This is the fixed core of a small outrunner motor that drives a quadcopter's propeller. Heights are from the arm's top face, in mm, about the motor's axis.

- Arm: four M3 screws come from below on a 19 circle and reach 4.5 above the face.
- Two ball bearings, 5 x 11 x 5, lie at heights 1.5 to 6.5 and 15 to 20. Their inner rings, 6.9 across, turn.
- Wound stator: bore 13.5, iron from 7.5 to 19.5, coils reaching down to 5.5.
- The bell turns round it all, with a bore of 30.8 from height 4 up.
- Propeller thrust, 22 N upward, arrives at the lower bearing from below.
- Torque on the stator: 0.32 N m.
- The windings need cooling air, and their leads leave toward the arm.
- 8,000 a year.

The two bearing seats and the stator's seat must share one axis, so the form is turned, from 7075-T6 bar. Milling adds the threads and air openings, and anodising finishes it.

The bearings press into 10.986 mm seats. Between them the bore drops to 9.9 mm, which leaves a shoulder for each outer ring and clears the inner rings by 1.5 mm. The lower bearing goes in from below, so thrust pushes it against its shoulder and not out of its press fit.

A 14.5 mm step carries the stator at 7.5 mm. Above it the 13.46 mm tube leaves a thin glue gap. The bond sees 320 / (6.75 x 509) = 0.1 MPa.

The foot is 24.5 mm across and 4.5 mm thick: full thread for the screws, and 1 mm below the coils. Four 12 mm scallops between the screws let in air, and one of them faces the arm and lets out the leads.

The part in OpenSCAD (millimetres):

```openscad
// Motor base.

$fn = 96;
eps = 0.01;

M3 = 3;
MOTOR_PCD = 19;  // standard motor foot: 4 x M3 on a 19 mm circle
BASE_D = 24.5;
BASE_H = 4.5;
SCALLOP_D = 12;
SCALLOP_PCD = 26.6;
TUBE_D = 13.5;
TUBE_TOP = 20;
TUBE_STEP_D = 14.5;
TUBE_BORE = 9.9;
GLUE = 0.04;
BEARING_D = 11;
BEARING_W = 5;
SEAT_D = BEARING_D - 0.014;  // N7
LOWER_BEARING_Z = 1.5;
UPPER_BEARING_Z = TUBE_TOP - BEARING_W;
STATOR_Z = 7.5;
LEAD_IN = 0.3;

// Half of a round piece, as [radius, z].
tube = (TUBE_D - GLUE) / 2;
base_outside = [
    [BASE_D / 2 - LEAD_IN, 0],
    [BASE_D / 2, LEAD_IN],
    [BASE_D / 2, BASE_H],
    [TUBE_STEP_D / 2, BASE_H],
    [TUBE_STEP_D / 2, STATOR_Z],
    [tube, STATOR_Z],
    [tube, TUBE_TOP - LEAD_IN],
    [tube - LEAD_IN, TUBE_TOP]
];

seat = SEAT_D / 2;
bore = TUBE_BORE / 2;
lower = LOWER_BEARING_Z + BEARING_W;
inside = [
    [seat + LEAD_IN, TUBE_TOP],
    [seat, TUBE_TOP - LEAD_IN],
    [seat, UPPER_BEARING_Z],
    [bore, UPPER_BEARING_Z],
    [bore, lower],
    [seat, lower],
    [seat, LEAD_IN],
    [seat + LEAD_IN, 0]
];

module polar_holes(pcd, d, start = 0) {
    for (k = [0:3])
        rotate([0, 0, start + 90 * k])
            translate([pcd / 2, 0, -eps])
                cylinder(d = d, h = BASE_H + 2 * eps);
}

module base() {
    difference() {
        rotate_extrude()
            polygon(concat(base_outside, inside));
        polar_holes(SCALLOP_PCD, SCALLOP_D);  // air for the windings, and the way out for the leads
        polar_holes(MOTOR_PCD, M3, start = 45);
    }
}

base();
```
